At each end of a servo rotor something has to keep ten bonded magnets from wandering along the core. The two ends take the same piece: 12,000 a year.

The core is 40 mm long and 72 mm across. The magnets on it are 39.6 mm long and reach from 36.05 to 39.2 mm in radius; they are strong, and their flux must not be led round their ends. The shaft's seat is 32.06 mm and runs on past both ends of the core. A 36 mm collar on the shaft backs the piece at the front.

The rotor is pushed through a stator bore of 80 mm at assembly and turns in it at up to 3500 rpm. Screw heads stand 4.3 mm ahead of the core's front end, out to a radius of 38.8 mm. The rotor may reach 110 °C, and nothing on it may shift once it has been balanced.

Steel would lead flux round the magnets' ends, so the ring is aluminium: 5052-H32, blanked from 3 mm sheet. At the front, 3 mm leaves 1.3 mm to the screw heads.

An outside of 77 mm covers the inner 2.45 mm of the magnets' end faces and stays 1.5 mm clear of the stator all round.

The bore is finished on a lathe after blanking, because a sheared edge is too rough and tapered for a press fit. At 32 mm it has 0.06 mm of interference on the seat. Aluminium grows more than the steel shaft, and 90 K takes about 0.035 mm of that away, so some 0.025 mm remains at 110 °C. Adhesive against the core keeps the ring from shifting. A 0.5 mm chamfer on one side of the bore leads it onto the seat.

The model, in CadQuery:

```python
"""Rotor end ring."""

import cadquery as cq

LEAD_IN = 0.5
CORE_BORE = 32
END_RING_D, END_RING_T = 77, 3

bore = CORE_BORE / 2
result = (
    cq.Workplane("XY")
    .circle(END_RING_D / 2)
    .circle(bore)
    .extrude(END_RING_T)
    .faces("<Z")
    .edges(cq.selectors.RadiusNthSelector(0))
    .chamfer(LEAD_IN)
)
```
